This cap closes the end of a robot's wrist housing and holds the five keys with which an operator guides the arm by hand; 300 are needed a year. Measured from the housing's flat rim, about 84 mm across, it is held by four M3 screws at (±26, ±26) mm over a 1.5 mm foam gasket that must be squeezed to 1 mm and no further, while wiring inside reaches 10 mm above the rim and the cap may stand 32 mm high. Inside go a silicone keypad 47 mm across, with five 10 mm keys 4.5 mm high on a 33 mm circle from 90°, and behind it a round board of 61 mm, set 4.2 mm from the keypad's seat by four 2.2 mm tapping screws on a 54 mm circle from 0°; the cap meets sanding dust, splashes, pressing fingers and knocks.

Keys, board and gasket all want features on one thin shell, so the cap is moulded in ABS with 3 mm walls. It stands 28 mm high, which puts the keypad's seat 25 mm above the rim and the back of the board well clear of the wiring.

Five holes of 10.6 mm leave each key 0.3 mm all round, and the keys stand 1.5 mm proud. Four posts 4.2 mm long set the board's distance; their 1.7 mm pilot holes run on into the top wall to give the tapping screws more thread.

At each M3 screw a collar 1 mm high passes through the gasket and seats on the housing, so tightening cannot crush the foam. The screws lie so near the edge that their wells would break through the side in a thin sliver. They are opened to the side on purpose, and they and the bosses are drafted to leave the mould in line.

The model, in FreeCAD:

```python
"""Button cap."""

import math
import FreeCAD as App
import Part
from FreeCAD import Vector

SEAM_6 = 66  # along the axis, from where it meets its neighbour
CLEAR = {2.5: 2.9, 3: 3.4, 4: 4.5, 5: 5.5, 6: 6.6, 8: 9, 12: 13.5}
WRIST_TOP = -98
WRIST_EDGE = 9
WRIST_COLUMN = [(47, SEAM_6), (47, 30), (45, -30), (39, WRIST_TOP)]  # radius, z
COVER_Z = -70  # the cover's seat on the wrist, which it faces upside down
SCREW_R = math.hypot(26, 26)
COVER_WALL = 3
COVER_M = 3
COVER_SEAT = 3.8
BOSS_R = 5.5
COVER_LIP = 2
COVER_REACH = 45
WELL_R = 3.05
DRAFT = 0.016
GASKET_FITTED = 1
STOP_R = 2.8
BUTTONS = 5
BUTTON_R = 16.5
BUTTON_D = 10
BUTTON_POST_H = 4.2
BUTTON_POST_R = 27
BUTTON_POSTS = 4
BUTTON_CEILING = COVER_Z - WRIST_TOP - COVER_WALL


def circle(shape, count, start=0):
    """Copies of a shape, evenly spaced about z."""
    return [shape.rotated(Vector(0, 0, 0), Vector(0, 0, 1), start + k * 360 / count) for k in range(count)]


def above(shape, z):
    """The part of a shape that lies above the height z."""
    return shape.common(Part.makeBox(120, 120, 100, Vector(-60, -60, z)))


def barrel(wall=0):
    """The wrist's round body, or with a wall the room in it, seen from its cover."""
    points = [Vector(r - wall, 0, COVER_Z - z) for r, z in WRIST_COLUMN]
    points[-1] = points[-1] - Vector(0, 0, wall)
    spline = Part.BSplineCurve()
    spline.interpolate(points)
    rest = Part.makePolygon([points[-1], Vector(0, 0, points[-1].z), Vector(0, 0, points[0].z), points[0]])
    outline = Part.Wire([spline.toShape()] + rest.Edges)
    body = Part.Face(outline).revolve(Vector(0, 0, 0), Vector(0, 0, 1), 360)
    rim = [e for e in body.Edges if e.CenterOfMass.z > 0 and isinstance(e.Curve, Part.Circle)]
    return body.makeFillet(WRIST_EDGE - wall, rim)


def slot(radius, z):
    """The outline of a screw well that is open to the side."""
    near, far = SCREW_R, SCREW_R + 2 * WELL_R
    a, b = Vector(near, radius, z), Vector(near, -radius, z)
    c, d = Vector(far, -radius, z), Vector(far, radius, z)
    return Part.Wire([
        Part.Arc(a, Vector(near - radius, 0, z), b).toShape(),
        Part.LineSegment(b, c).toShape(),
        Part.Arc(c, Vector(far + radius, 0, z), d).toShape(),
        Part.LineSegment(d, a).toShape(),
    ])


def cover_dome():
    """A cover before it is hollowed."""
    dome = above(barrel(), COVER_LIP)
    foot = min(dome.Faces, key=lambda f: f.CenterOfMass.z)
    lip = foot.extrude(Vector(0, 0, GASKET_FITTED - COVER_LIP))
    stop = Part.makeCone(STOP_R - 0.1, STOP_R, GASKET_FITTED, Vector(SCREW_R, 0, 0))
    dome = dome.fuse(lip).removeSplitter()
    dome = dome.fuse(circle(stop, 4, 45)).removeSplitter()

    shank = Part.makeCylinder(CLEAR[COVER_M] / 2, COVER_SEAT + 2, Vector(SCREW_R, 0, -1))
    well_r = WELL_R + 0.1
    well = Part.makeLoft([
        slot(well_r, COVER_SEAT),
        slot(well_r + COVER_REACH * math.tan(math.radians(1.1)), COVER_SEAT + COVER_REACH),
    ], True, True)
    dome = dome.cut(circle(well, 4, 45))  # its wells are open to the side
    return dome.cut(circle(shank, 4, 45))


def cover_room():
    """The hollow of a cover, less its bosses."""
    # the seam of the round wall lies inside a boss
    room = above(barrel(COVER_WALL).rotated(Vector(0, 0, 0), Vector(0, 0, 1), 45), 0)
    boss = Part.makeCone(BOSS_R - 0.5, BOSS_R - 0.5 + DRAFT * COVER_REACH, COVER_REACH, Vector(SCREW_R, 0, -1))
    post = Part.makeCone(2.5, 2.7, BUTTON_POST_H + 1, Vector(BUTTON_POST_R, 0, BUTTON_CEILING - BUTTON_POST_H))
    room = room.cut(circle(boss, 4, 45))
    return room.cut(circle(post, BUTTON_POSTS))


cover = cover_dome().cut(cover_room())

button_hole = Part.makeCylinder((BUTTON_D + 0.6) / 2, COVER_WALL + 2, Vector(BUTTON_R, 0, BUTTON_CEILING - 1))
cover = cover.cut(circle(button_hole, BUTTONS, 90))

post_hole = Part.makeCylinder(0.85, BUTTON_POST_H + 1.9, Vector(BUTTON_POST_R, 0, BUTTON_CEILING - BUTTON_POST_H))
cover = cover.cut(circle(post_hole, BUTTON_POSTS))

result = cover
Part.show(result)
```
